The front of a scrubber overhangs its bulkhead and carries a caster. Two ribs, one each side, are to stiffen it from below.

Datum: the bulkhead's front face, and the underside of the horizontal front plate.
- Both are 4 mm steel, and the rib must tie them together.
- The bulkhead offers a flat surface from the plate down to 41 mm below it.
- A curved nose wall limits the length to 210 mm at the rib's place.
- A flat brush deck rises beneath, to 49 mm below the plate, and must never touch.
- The caster carries up to 900 N, shared by the two ribs, as far as 212 mm ahead of the bulkhead.
- Spray reaches everything here.

The rib works as a cantilever, so its depth belongs at the bulkhead. I make it 41 mm deep there and 20 mm at the tip, 209 mm long, from 4 mm S235.

Suppose the ribs carried everything and the front plate nothing. Each would see 450 N × 212 mm = 95 N m at the root. With 4 × 41² / 6 = 1,120 mm³ that is 85 MPa, against a yield of 235. The welded plate above lowers it in practice.

The raised brush deck stays 8 mm below the root, and the taper opens more room toward the nose. The tip stops just short of the curved wall, so that the rib can be placed without trimming. A straight-sided flat blank needs only the laser, and it is powder-coated after welding.

The model, in CadQuery:

```python
"""Nose rib. Two of them, each 3 mm outboard of a side frame, carry the nose.
The bulkhead's front face lies at y = -96 and the front plate's underside at z = 156; the nose points to -y."""

import cadquery as cq

FLOOR_Z = 110
FLOOR_T = 5
FLOOR_Y = (-96, 318)
FLOOR_TOP = FLOOR_Z + FLOOR_T
FRAME_T = 4
BULKHEAD_Y = FLOOR_Y[0]
DECKHEAD_Z = 156

result = (
    cq.Workplane("YZ")
    .polyline([(BULKHEAD_Y, FLOOR_TOP), (BULKHEAD_Y, DECKHEAD_Z), (-305, DECKHEAD_Z), (-305, DECKHEAD_Z - 20)])
    .close()
    .extrude(FRAME_T)
)
```
